- The tool that presses on the head of a small hollow rivet, up to 55 times a minute.
- Holder: socket 8 mm H7, 16 mm deep, open downward. An M4 set screw comes in from the side, 6 mm above the holder's face.
- At the bottom of the stroke that face stands 6.1 mm above the finished rivet head.
- Rivet: head 3.2 mm across, bore 1.6 mm. A sprung 1.47 mm pin comes up through the bore and must be pushed back.
- Around the rivet: a pocket 6.8 mm wide, whose walls rise 4.1 mm above the rivet head.
- Force 633 N.
- It wears and is changed in place with a hex key.
- 30 a year, spares apart.

The tip must enter a 6.8 mm pocket and cover a 3.2 mm head. At 5 mm it leaves 0.9 mm each side. Its end is flat, so it also pushes the centring pin back.

On the ring of the rivet's head 633 N gives about 105 MPa, again and again. O1, hardened and ground at the tip, keeps that face flat.

A 12 mm collar, 1 mm thick, rests on the holder's face and takes the thrust there; the set screw only stops the punch from falling out. Collar and tip together are 6.1 mm long, so the collar stays 1 mm above the pocket's walls.

The shank is 7.98 mm and 13 mm long. A neck of 7 mm, 5 mm wide, lies under the set screw: any burr it raises stays below the shank's surface, and the punch still pulls out. Everything is round, so it is turned.

CAD program (CadQuery, mm):

```python
"""Punch."""

import math
import cadquery as cq

LEAD_IN = 0.5


def stepped(start, *steps, lead=LEAD_IN):
    """The (r, z) line of a shaft from z = start upward. A step is (diameter, z of its end); outer corners are chamfered."""
    line, sizes = [], [0, *(d for d, _ in steps), 0]
    for k, (d, end) in enumerate(steps):
        low, high = (min(lead, max(d - other, 0) / 2) for other in (sizes[k], sizes[k + 2]))
        line += [(d / 2 - low, start), (d / 2, start + low), (d / 2, end - high), (d / 2 - high, end)]
        start = end
    return [p for k, p in enumerate(line) if not k or math.dist(p, line[k - 1]) > 1e-6]


DIAL_TOP = 129
NEST_FLOOR = 1.5
CONTACT_T, TAB_T, RIVET_HEAD = 0.8, 0.3, 0.3  # rivet DIN 7340, 2 x 0.2
WORK_TOP = DIAL_TOP + NEST_FLOOR + CONTACT_T + TAB_T + RIVET_HEAD
STROKE = 25
GUIDE_ARM_Z = 193
HOLDER_L = 30
SHANK_D = 8
PUNCH_SET_Z = 6
PUNCH_L = GUIDE_ARM_Z - HOLDER_L - STROKE - WORK_TOP

PUNCH_NECK, PUNCH_NECK_D = (PUNCH_SET_Z - 2.5, PUNCH_SET_Z + 2.5), SHANK_D - 1
PUNCH_LINE = stepped(-PUNCH_L, (5, -1), (12, 0), (SHANK_D - 0.02, PUNCH_NECK[0]), (PUNCH_NECK_D, PUNCH_NECK[1]), (SHANK_D - 0.02, 13), lead=0.3)

result = (
    cq.Workplane("XZ")
    .polyline([(0, PUNCH_LINE[0][1]), *PUNCH_LINE, (0, PUNCH_LINE[-1][1])])
    .close()
    .revolve(360, (0, 0), (0, 1))
)
```
